Behind a small robot's left ankle, a plate carries the rear pivot on which the foot rolls 25 degrees each way. Sizes start from the ankle's crosswise pitch axis, in the leg's middle plane.

The pitch servo's holder ends 23 mm behind it. That face has 1.6 mm pilots 0.7 mm inward and 9.3 mm outward, 3.1 mm up, and a keyway 1.2 mm deep from 0.9 to 6.6 mm inward, 0.2 mm up to 3 mm down.

The roll axis runs fore and aft, 20.5 mm down and 5 mm inward. The foot's servo cradle ends 20.1 mm back, and a 5 mm acetal pin sticks out of it to 23.6 mm. The shoe's floor is 9.4 mm below the roll axis, and a cable clip on it starts 26.6 mm back. On one leg the joint carries 7.5 N. Production is 20 a year.

The plate transmits no drive torque; it keeps the pin in line and takes its share of the weight. The pin lies 3.1 mm deep in the bore, of which 2.3 mm bear between the chamfers. If it carried all 7.5 N, the pressure would be 7.5 / (5 × 2.3) = 0.7 MPa. A plain 5.3 mm bore in PLA is enough for that, with no bush.

The plate is 3 mm thick and ends 26 mm back, in front of the cable clip. A 15 mm pad brings it forward to 0.4 mm from the cradle and makes room for a blind bore 3.4 mm deep. The pin's end keeps 0.3 mm there.

The lower end is round, 8.2 mm about the roll axis, so the shoe's floor stays 1.2 mm clear at any roll. The outer edge slants from the full width to that round end. A 1 mm key locates the plate, and two screws hold it.

It prints flat on its rear face, bore up, so the bore comes out round without support.

The part in CadQuery (millimetres):

```python
"""Ankle rear plate left: origin on the pitch axis in the leg's middle plane, y to the back, z down toward the roll axis.

The right plate is drawn first, with x outward, and then mirrored, so x runs inward on the result.
"""

import cadquery as cq

ROLL_Y = 5.5
ROLL_TO_PITCH, LEG_OFFSET = 20.5, 5  # from a roll axis to its pitch axis, and to the leg's middle plane
LEAD_IN = 0.4
CLEAR = 2.3
FORK = 15
PIVOT_BORE, PIVOT_DEPTH = 5.3, 3.4
GIMBAL_REAR = 23
GIMBAL_FLOOR = -7.9
PLATE_T, PLATE_W, PLATE_BEVEL, PLATE_PAD_D = 3, 13.2, 3.4, 15
PLATE_SCREW_Z = 3.1
REAR_SCREW_X = (-0.7, 9.3)
PLATE_TIP_R = PLATE_W - LEG_OFFSET
PLATE_KEY = (-6.5, -1, 3, 6)  # x from, to; distance from the screws' row, from, to

OUTER = GIMBAL_REAR + PLATE_T
PAD_Y = ROLL_Y + FORK


def plate_key(y0, y1, row):
    x0, x1, near, far = PLATE_KEY
    return cq.Workplane("XY", origin=(x0, y0, row + near)).box(x1 - x0, y1 - y0, far - near, centered=False)


def gimbal_plate():
    """A plate on the holder's end face, with a pad round the roll axis."""
    inner_face = cq.Workplane("XZ", origin=(0, GIMBAL_REAR, 0))
    plate = inner_face.polyline(
        [
            (-PLATE_W, GIMBAL_FLOOR),
            (PLATE_W, GIMBAL_FLOOR),
            (PLATE_W, 6.3),
            (2, 24.4),
            (-LEG_OFFSET, ROLL_TO_PITCH),
            (-PLATE_W, ROLL_TO_PITCH),
        ]
    ).close().extrude(-PLATE_T)
    tip = inner_face.center(-LEG_OFFSET, ROLL_TO_PITCH).circle(PLATE_TIP_R).extrude(-PLATE_T)
    bevel = (
        cq.Workplane("YZ")
        .polyline([(GIMBAL_REAR + 0.6, GIMBAL_FLOOR), (OUTER, GIMBAL_FLOOR), (OUTER, GIMBAL_FLOOR + PLATE_BEVEL)])
        .close()
        .extrude(PLATE_W, both=True)
    )
    pad = (
        cq.Workplane("XZ", origin=(-LEG_OFFSET, GIMBAL_REAR, ROLL_TO_PITCH))
        .circle(PLATE_PAD_D / 2)
        .extrude(GIMBAL_REAR - PAD_Y)
    )
    return plate.union(tip).cut(bevel).union(pad)


def pivot_bore():
    """A hole with a lead-in, from the pad's face toward the back."""
    r = PIVOT_BORE / 2
    return (
        cq.Workplane("XY", origin=(-LEG_OFFSET, PAD_Y, ROLL_TO_PITCH))
        .polyline([(0, 0), (r + LEAD_IN, 0), (r, LEAD_IN), (r, PIVOT_DEPTH), (0, PIVOT_DEPTH)])
        .close()
        .revolve(360, (0, 0, 0), (0, 1, 0))
    )


screws = (
    cq.Workplane("XZ", origin=(0, OUTER, 0))
    .pushPoints([(x, -PLATE_SCREW_Z) for x in REAR_SCREW_X])
    .circle(CLEAR / 2)
    .extrude(PLATE_T)
)

right = (
    gimbal_plate()
    .union(plate_key(GIMBAL_REAR - 1, GIMBAL_REAR, -PLATE_SCREW_Z))
    .cut(pivot_bore())
    .cut(screws)
)

result = right.mirror("YZ")
```
